Please design the cover for the head of a micro gripper. It keeps two guide pins from sliding out and covers the gap between the jaws. It must go on and come off without screws.

Heights are from the plate it stands on, 22 mm round cut to 12 wide. Inside it are aluminium cheeks, 20.1 round cut to 10.1, up to 10.6. Grooves in their long flats, 0.5 deep, run at heights 0.3 to 1.5, from 3.3 mm off centre outward.

The 2 mm pins end 9.4 from the centre, at height 8.8 and 2.75 to each side. The jaws, 4.95 wide, occupy heights 5.1 to 12.1 and pass out at both ends. Open, their inner faces stand 2.8 from the centre, and each jaw closes by 2. From 3.1 behind its inner face each rises to 12.8. For fitting they can be pushed together, face to face, to 20.2 mm overall.

Stay under height 14 and within 23 × 13 mm. Clean air, 5 to 60 °C; 5,000 a year.

No screws means catches, and catches need a springy plastic: acetal, injection moulded in one piece with a 0.8 mm wall.

The wall follows the plate and is 10.8 mm high, just above the cheeks. A window 5.35 mm wide lets the jaws out at both ends, with 0.2 mm a side. The wall beside it stands across part of each pin's end, so the pins stay in.

A bridge 6.2 mm long covers the gap between the jaws, 5.6 mm when open. Its underside is at 12.3, 0.2 above them; its arched top reaches 13.1. It ends where the jaws rise when they are pushed together.

The end walls below the window must pass over the jaws during fitting. Shallow tracks inside them give 20.6 mm for jaws pushed together to 20.2. They leave 0.5 mm of wall, which acetal fills over so short a way, and 0.2 mm at the lead-in's edge.

Four catches, 2.4 mm wide, sit on the long walls, which bend more easily than the curved ends. They bite 0.4 mm into the grooves. Sloped undersides let the cap press on; spreading the walls frees it.

CAD program (CadQuery, mm):

```python
"""Cap. Shuts in the guide pins and bridges the gap between the jaws."""

from math import atan, degrees, radians, sqrt, tan
import cadquery as cq

DRAFT = 0.5  # on moulded walls
FLARE = 0.1  # at a parting line, so that a drafted wall has its size half way up
CAP_Z = 31.5
PIN_Z = 40.3
HEAD_D, HEAD_W = 22, 12
CORE_W = 10.1
CATCH_GROOVE_Z = CAP_Z + 0.3
CATCH_GROOVE_W = 1.2
LEAD = 0.3  # lead-in chamfers
EDGE = 0.1
JAW_L, JAW_W = 10.1, 4.95
JAW_BACK = 3.3
JAW_BOTTOM = -3.7
JAW_CORNER = 0.5
CAP_H = 10.8
CAP_WALL = 0.8  # less in the tracks and at the sides of the bridge's roof
CAP_CORNER_R, CAP_EDGE_R = 0.7, 0.2
BRIDGE_L, BRIDGE_EAVES, BRIDGE_CROWN, BRIDGE_EAVES_R = 6.2, 11.8, 13.1, 0.5
WINDOW_PLAY, SILL_PLAY = 0.2, 0.4
TRACK_PLAY, RIM_LEAD_H = 0.2, 0.6  # a side, round the jaws; height of the lead-in inside the rim
CATCH_PITCH, CATCH_W, CATCH_LAND, CATCH_BITE, CATCH_PLAY = 9.4, 2.4, 0.3, 0.4, 0.15
CATCH_H = CATCH_GROOVE_Z + CATCH_GROOVE_W - CATCH_PLAY - CAP_Z
CATCH_Y = CORE_W / 2 - CATCH_BITE
WINDOW_W = JAW_W + 2 * WINDOW_PLAY
SILL_H, CEILING_H = PIN_Z + JAW_BOTTOM - SILL_PLAY - CAP_Z, PIN_Z + JAW_BACK + WINDOW_PLAY - CAP_Z
ON_LINE = (True, True, False)


def flatted(diameter, width, corner):
    """A circle cut to two flats."""
    return (
        cq.Sketch()
        .circle(diameter / 2)
        .rect(2 * diameter, width, mode="i")
        .clean()
        .vertices(">Y or <Y")
        .fillet(corner)
    )


def cap_rim(inset=0, lead=0):
    """The cap's outline where it stands on the plate, widened by a lead-in."""
    more = FLARE - 2 * inset + 2 * lead
    return flatted(HEAD_D + more, HEAD_W + more, CAP_CORNER_R - inset / 2 + lead)


def jaw_track(lead=0):
    """The outline of the tracks, widened by a lead-in."""
    return (
        cq.Sketch()
        .rect(2 * (JAW_L + TRACK_PLAY + lead), JAW_W + 2 * (TRACK_PLAY + lead))
        .vertices()
        .chamfer(JAW_CORNER + TRACK_PLAY / 2 + (2 - sqrt(2)) * lead)
    )


wall_y = (HEAD_W + FLARE) / 2 - CAP_WALL
cap = cq.Workplane("XY").placeSketch(cap_rim()).extrude(2 * CAP_H, taper=DRAFT)

# arch of the bridge
arch = (
    cq.Workplane("YZ", origin=(-HEAD_D, 0, 0))
    .moveTo(-HEAD_W / 2, BRIDGE_EAVES)
    .threePointArc((0, BRIDGE_CROWN), (HEAD_W / 2, BRIDGE_EAVES))
    .lineTo(HEAD_W, 0)
    .lineTo(-HEAD_W, 0)
    .close()
    .extrude(2 * HEAD_D)
)
cap = cap.intersect(arch)

# both ends come down to the wall's height
end = (
    cq.Workplane("XY")
    .box(HEAD_D, 2 * HEAD_W, CAP_H, centered=ON_LINE)
    .edges("|Y")
    .fillet(CAP_EDGE_R)
)
for side in (1, -1):
    cap = cap.cut(end.translate((side * (BRIDGE_L + HEAD_D) / 2, 0, CAP_H)))
cap = cap.edges("|X").edges(">Z").fillet(BRIDGE_EAVES_R)
cap = (
    cap.edges("not |Y")
    .filter(lambda e: e.Center().z > CAP_H - EDGE and abs(e.Center().x) > EDGE)
    .fillet(CAP_EDGE_R)
)
cap = cap.cut(cq.Workplane("XY").placeSketch(cap_rim(CAP_WALL)).extrude(CAP_H, taper=DRAFT))

# lead-in for cheeks and pins
lead_taper = degrees(atan(LEAD / RIM_LEAD_H + tan(radians(DRAFT))))
cap = cap.cut(
    cq.Workplane("XY").placeSketch(cap_rim(CAP_WALL, LEAD)).extrude(RIM_LEAD_H, taper=lead_taper)
)

# way for the jaws
window = (
    cq.Workplane("XY")
    .box(2 * HEAD_D, WINDOW_W, CEILING_H - SILL_H, centered=ON_LINE)
    .edges("|X")
    .fillet(CAP_EDGE_R)
    .translate((0, 0, SILL_H))
)
cap = cap.cut(window)

# shallow tracks in the end walls pass over the jaws when these are pushed right in
cap = cap.cut(cq.Workplane("XY").placeSketch(jaw_track()).extrude(CAP_H))
cap = cap.cut(
    cq.Workplane("XY")
    .placeSketch(jaw_track(LEAD))
    .extrude(RIM_LEAD_H, taper=degrees(atan(LEAD / RIM_LEAD_H)))
)

# two catches on each long wall, with a lead-in from below
catches = (
    cq.Workplane("YZ", origin=((CATCH_PITCH - CATCH_W) / 2, 0, 0))
    .polyline([
        (wall_y, 0),
        (wall_y + CAP_WALL / 2, 0),
        (wall_y + CAP_WALL / 2, CATCH_H),
        (CATCH_Y, CATCH_H),
        (CATCH_Y, CATCH_H - CATCH_LAND),
    ])
    .close()
    .extrude(CATCH_W)
    .mirror("XZ", union=True)
    .mirror("YZ", union=True)
)
cap = cap.union(catches)

result = cap
```
